We need two axles a year that each drive one track wheel of a 33 kg robot. Distances run outward from the inner face of the hull's 6204 bearing (bore 20, width 14), which locates the axle. A lip seal for a 25 mm shaft lies at 15 to 22 mm, a wheel hub with 25 mm bore at 61 to 111 mm, and a second 6204 in a removable outer frame at 111.5 to 125.5 mm. Inboard, a chain sprocket with 20 mm bore sits from 15 to 34 mm behind the datum. Keys are 8 × 7 × 32 in the hub and 6 × 6 × 16 in the sprocket. Torque is 8.9 N m, 20 at peak; a hard landing with track pull puts 1.05 kN on the wheel, 74 mm out. Wheel and frame must come off by hand.

C45 bar, turned, gives hard-wearing journals and sound keyseats. The hull journal is a tight 20 mm fit against the 25 mm shoulder, so this bearing holds the axle endways. The outer journal is a slip fit, so the frame comes off by hand. Its shoulder stops 1 mm short of the second bearing, behind the hub's end, so the hub keeps its 0.5 mm of room and the frame doesn't squeeze the axle.

The middle is 25 mm for the seal. A 30 mm collar, 6 mm wide, gives the hub its stop, and the hub's seat is 0.03 mm under size so that it slides on.

With the bearings 111.5 mm apart, 1.05 kN makes about 28 N m at the wheel. The weakest section there has the 4 mm deep keyseat and a 12 mm bore, and sees about 25 MPa in bending. That leaves room for the bore, which runs 100 mm in from the outer end and saves about 90 g.

CAD program (build123d, mm):

```python
"""Drive axle. z runs outward along its axis from the robot's middle plane; the inner face of the hull's bearing, the brief's datum, lies at z = 166."""

import math
from build123d import *

LEAD_IN = 0.5
TRACK_OUT = 240
WEB_T = 10
HUB_FLANGE_T = 8
SEAT_PLAY = 0.03
HULL_OUT = 170
WALL_T = 6
WALL_IN = HULL_OUT - WALL_T
TRUSS_T = 10
TRUSS_IN = 283
TRUSS_LIP_T = 1.5
TRUSS_OUT = TRUSS_IN + TRUSS_T
BEARING_BORE = 20
BEARING_W = 14
SHOULDER_T = 2
AXLE_D, COLLAR_D, COLLAR_W, AXLE_BORE, AXLE_BORE_DEPTH, END_FLOAT = 25, 30, 6, 12, 100, 0.5
TIGHT_JOURNAL_D = BEARING_BORE + 0.01
SLIP_JOURNAL_D = BEARING_BORE - 0.01
HULL_BEARING_OUT, TRUSS_BEARING_OUT = WALL_IN + SHOULDER_T, TRUSS_OUT - TRUSS_LIP_T - BEARING_W
HUB_OUT = TRACK_OUT - WEB_T / 2 - HUB_FLANGE_T
DRIVE_END_OUT, AXLE_CENTRE_D = 131, 3.5
HUB_KEY = (8, 7, 32, 4)
SPROCKET_KEY = (6, 6, 16, 3.5)
HUB_KEY_OUT = 250
SPROCKET_OUT = 132
SPROCKET_KEY_OUT = SPROCKET_OUT + 10


def half_section(points):
    """A turned piece's half section, from (diameter, z) corners."""
    with BuildSketch(Plane.XZ) as section:
        with BuildLine():
            Polyline([(d / 2, z) for d, z in points], close=True)
        make_face()
    return section.sketch


def shaft_outline(steps, end, lead=LEAD_IN):
    """(diameter, z) corners of a stepped round from its (diameter, start) steps, with every outside corner chamfered."""
    corners = [(steps[0][0] - 2 * lead, steps[0][1]), (steps[0][0], steps[0][1] + lead)]
    for (before, _), (after, z) in zip(steps, steps[1:]):
        if abs(after - before) <= 2 * lead:
            corners += [(before, z - lead), (after, z)]
        elif after > before:
            corners += [(before, z), (after - 2 * lead, z), (after, z + lead)]
        else:
            corners += [(before, z - lead), (before - 2 * lead, z), (after, z)]
    return corners + [(steps[-1][0], end - lead), (steps[-1][0] - 2 * lead, end)]


def drill_point(d):
    return d / 2 / math.tan(math.radians(59))


def centre_hole(d, z, way):
    """(diameter, z) corners of a 60 degree centre hole that goes in along way, from its tip to its mouth."""
    return [(0, z + way * d / 2 / math.tan(math.radians(30))), (d, z)]


def keyseat(key, diameter, z):
    """The floor of a keyseat that faces +x."""
    with BuildSketch(Plane.YZ.offset(diameter / 2 - key[3])) as floor:
        with Locations((0, z)):
            SlotOverall(key[2], key[0], rotation=90)
    return floor.sketch


DRIVE_AXLE_OUTSIDE = shaft_outline([(BEARING_BORE - SEAT_PLAY, DRIVE_END_OUT), (TIGHT_JOURNAL_D, HULL_BEARING_OUT), (AXLE_D, HULL_BEARING_OUT + BEARING_W), (COLLAR_D, HUB_OUT - COLLAR_W),
                                    (AXLE_D - SEAT_PLAY, HUB_OUT), (SLIP_JOURNAL_D, TRUSS_BEARING_OUT - 2 * END_FLOAT)], TRUSS_OUT)

floor = TRUSS_OUT - AXLE_BORE_DEPTH
with BuildPart() as axle:
    revolve(half_section([*centre_hole(AXLE_CENTRE_D, DRIVE_END_OUT, 1), *DRIVE_AXLE_OUTSIDE, (AXLE_BORE, TRUSS_OUT), (AXLE_BORE, floor), (0, floor - drill_point(AXLE_BORE))]), Axis.Z)
    extrude(keyseat(HUB_KEY, AXLE_D, HUB_KEY_OUT), AXLE_D, mode=Mode.SUBTRACT)
    extrude(keyseat(SPROCKET_KEY, BEARING_BORE, SPROCKET_KEY_OUT), AXLE_D, mode=Mode.SUBTRACT)

result = axle.part
```
